One crank closes all three fingers of a robot claw and locks them.
- Datum: servo axis, with angles as seen from above.
- Below lies a 20 mm disc horn. It has four M3 threads on a 14 mm circle and a central M3 screw.
- Three links pivot on shoulder screws at 10 mm radius, 120° apart, the first at 0°. Each screw has an M3 thread 3.5 mm long.
- The links are 7.5 mm wide and swing 0.25 mm above the crank.
- The crank turns from 72° open to 6° past dead centre (−6°). There it must stop against the servo's case, whose side is the plane y = −10 from x = −30 to 10. The case's top is 5.9 mm below the horn's face.
- The stop must bear the servo's stall torque, 3.4 N m.
- Nine a year, for use in sand.

The crank is a flat disc with an ear, laser-cut from 4 mm 6061-T6. Four millimetres take the whole 3.5 mm thread of a link's shoulder screw. The disc is 27 mm in diameter, which leaves 2 mm of metal outside those threads.

Two countersunk screws fix it to the horn. Raised heads would foul the links, which pass 0.25 mm above the face. The central screw can keep its head, because the links stay more than 6 mm from the axis.

For the stop, the ear carries a reamed hole for a pressed 4 mm dowel that hangs down beside the case. At 17 mm radius and 231° its side meets the plane y = −10 exactly when the crank stands at −6°. The contact lies 12 mm from the axis, so stall pushes with 3400/12 = 283 N. The ear is 12 mm wide and keeps 4 mm of metal round the dowel, but 3.8 mm toward the link's thread at 240°.

CAD program (build123d, mm):

```python
"""Crank."""

from functools import cache
from math import asin, degrees
from build123d import *

CRANK_RANGE = (-6, 72)  # locked past dead centre, released
M3 = 3
M3_CLEAR = 3.2
M3_SINK = 6.8
SERVO_WIDTH = 20
DISC_HORN_SCREW = 7
DISC_HORN_TURN = 45
CRANK_D, CRANK_RADIUS, CRANK_THICK = 27, 10, 4
CRANK_SCREWS = [Vector(DISC_HORN_SCREW, 0).rotate(Axis.Z, side * DISC_HORN_TURN) for side in (-1, 1)]
LOCK_PIN_D = 4
LOCK_PIN_PRESS = 0.02
LOCK_RADIUS = 17
LOCK_EAR = 12
LOCK_ANGLE = 180 + degrees(asin((SERVO_WIDTH + LOCK_PIN_D) / 2 / LOCK_RADIUS)) - CRANK_RANGE[0]
LOCK_PIN_AT = Vector(LOCK_RADIUS, 0).rotate(Axis.Z, LOCK_ANGLE)


@cache
def make_crank():
    with BuildPart() as crank:
        with BuildSketch() as outline:
            Circle(CRANK_D / 2)
            SlotCenterPoint(LOCK_PIN_AT / 2, LOCK_PIN_AT, LOCK_EAR)
            fillet(outline.vertices().sort_by_distance(LOCK_PIN_AT / 2)[:2], CRANK_THICK / 2)
            with Locations(LOCK_PIN_AT):
                Circle((LOCK_PIN_D - LOCK_PIN_PRESS) / 2, mode=Mode.SUBTRACT)
            with PolarLocations(CRANK_RADIUS, 3):
                Circle(M3 / 2, mode=Mode.SUBTRACT)
            Circle(M3_CLEAR / 2, mode=Mode.SUBTRACT)
        extrude(amount=CRANK_THICK)
        with Locations(*[(at.X, at.Y, CRANK_THICK) for at in CRANK_SCREWS]):
            CounterSinkHole(M3_CLEAR / 2, M3_SINK / 2, None, 90)
    return crank.part


result = make_crank()
```
